- Spreads the pull of a tap's single fixing stud over the underside of a sink or worktop, through a rubber sheet.
- Datum: centre of the 35 mm mounting hole.
- Stud: M8, at x = 9.5 mm. Its nut is 13 mm across flats.
- Two hoses come through the same hole at x = -4.4, y = ±7.6 mm. Their hexagons measure 13.9 mm over the corners and may lie level with the washer.
- The hoses are already in place when it is fitted.
- It must bear on both sides of the hole.
- Pull: 1.5 kN, tightened by hand from below.
- Damp cupboard, out of sight.
- 50,000 a year.

With the hoses in the way the washer cannot be a closed ring, so it is a horseshoe that slides in from the side and then up the stud. Its opening ends in two round notches, 14.4 mm wide, for the hose hexagons. The outside is 52 mm, so the arms lie on the worktop on both sides of the 35 mm hole.

The stud pulls off centre and bends the plate, hence 4 mm of S355 steel. It is stamped in quantity and zinc plated against the damp. The narrowest web, between the 8.5 mm stud hole and the notches, is 4.4 mm, more than the sheet's thickness, so it can be punched cleanly. The arms' corners are rounded by 2 mm.

1.5 kN on M8 takes about 0.2 x 1,500 x 0.008 = 2.4 N m, which is hand torque. Much more would dish the horseshoe.

CAD program (FreeCAD, mm):

```python
"""Clamp washer."""

import FreeCAD as App
import Part
from FreeCAD import Vector
from math import radians, sin, sqrt

CARTRIDGE_D = 35  # diameter
PORT_R = CARTRIDGE_D / 4
INLETS = [(-PORT_R / 2, side * PORT_R * sin(radians(60))) for side in (1, -1)]  # hot on the user's left, then cold
STUD_X = 9.5
WASHER_D, WASHER_NOTCH, WASHER_ARM, WASHER_CORNER, WASHER_HOLE = 52, 14.4, 14, 2, 8.5
CLAMP_T = 4


def clamp_washer():
    """A horseshoe that passes the hoses' hexagons and bears on both sides of the 35 mm mounting hole."""
    (x, hot_y), (_, cold_y) = INLETS
    notch_r = WASHER_NOTCH / 2
    arm_y = sqrt((WASHER_D / 2) ** 2 - WASHER_ARM**2)  # where the arms end on the rim
    notch_y = hot_y + notch_r  # inner side of the arms
    nose_y = hot_y - sqrt(notch_r**2 - x**2)  # half the flat between the notches

    outline = [
        Part.Arc(Vector(-WASHER_ARM, -arm_y, 0), Vector(WASHER_D / 2, 0, 0), Vector(-WASHER_ARM, arm_y, 0)),
        Part.LineSegment(Vector(-WASHER_ARM, arm_y, 0), Vector(-WASHER_ARM, notch_y, 0)),
        Part.LineSegment(Vector(-WASHER_ARM, notch_y, 0), Vector(x, notch_y, 0)),
        Part.Arc(Vector(x, notch_y, 0), Vector(x + notch_r, hot_y, 0), Vector(0, nose_y, 0)),
        Part.LineSegment(Vector(0, nose_y, 0), Vector(0, -nose_y, 0)),
        Part.Arc(Vector(0, -nose_y, 0), Vector(x + notch_r, cold_y, 0), Vector(x, -notch_y, 0)),
        Part.LineSegment(Vector(x, -notch_y, 0), Vector(-WASHER_ARM, -notch_y, 0)),
        Part.LineSegment(Vector(-WASHER_ARM, -notch_y, 0), Vector(-WASHER_ARM, -arm_y, 0)),
    ]
    wire = Part.Wire([curve.toShape() for curve in outline])
    washer = Part.Face(wire).extrude(Vector(0, 0, CLAMP_T))

    # upright edges at the arm ends and at the flat between the notches
    corners = [
        e
        for e in washer.Edges
        if abs(e.CenterOfMass.z - CLAMP_T / 2) < 0.001 and round(e.CenterOfMass.x, 3) in (0, -WASHER_ARM)
    ]
    washer = washer.makeFillet(WASHER_CORNER, corners)

    return washer.cut(Part.makeCylinder(WASHER_HOLE / 2, CLAMP_T, Vector(STUD_X, 0, 0)))


result = clamp_washer()
Part.show(result)
```
